Sixty times a year we need the half-length upper shelf of a rack that rides on a guided vehicle. Measure back from the front rail's centre and sideways from the middle. Tubular rails 19 mm across form the frame under the shelf: one across the front at 0, one across the rear at 435 mm, and one along each side at 285 mm. At the front corners, 25 mm posts go on up through the shelf's level. At the rear corners, 25 mm posts end level with the rails' tops, and their open ends would collect dirt. The shelf carries a stiff paper reel, 520 mm across and 24 kg, centred 285 mm back. The space behind the rear rail stays open for tall goods. Film-wrapped goods slide on and off by hand, so rust and sharp edges are not allowed.

The rails do the carrying. The reel's rim comes within 16 mm of the side rails and lies across the rear one, so it bears close to them and hardly bends the sheet. That allows 1.2 mm stainless 304, cut flat by laser and welded to the rails.

The sheet is 574 × 439 mm. Its edges end 2 mm past the rails' centres, on the crown of each tube, where the weld can reach. Round notches of 27 mm clear the front posts by 1 mm. At the rear corners, 25 mm round ears cap the open posts.

Upper edges are broken by a 0.3 mm chamfer for hands and film; it must be cut, though the model doesn't show it. A small heavy load in the middle would make the sheet sag, as no rail runs under it.

The model, in CadQuery:

```python
"""Top shelf. y = 0 lies 405 mm behind the front rail's centre, and the front is at -y; z = 0 is the sheet's underside, on the rails."""

import cadquery as cq

SIDES = (-1, 1)
RACK_Y = 700
RACK_X = 285
RACK_L = 405
POST_D = 25
SHELF_T = 1.2
DIVIDER_Y = 730

rear = DIVIDER_Y - RACK_Y
notches = [(s * RACK_X, -RACK_L) for s in SIDES]
ears = [(s * RACK_X, rear) for s in SIDES]

result = (
    cq.Workplane("XY")
    .moveTo(0, (rear - RACK_L) / 2)
    .rect(2 * (RACK_X + 2), rear + RACK_L + 4)
    .extrude(SHELF_T)
    .pushPoints(notches)
    .circle((POST_D + 2) / 2)
    .cutBlind(SHELF_T)
    .pushPoints(ears)
    .circle(POST_D / 2)
    .extrude(SHELF_T)
)
```
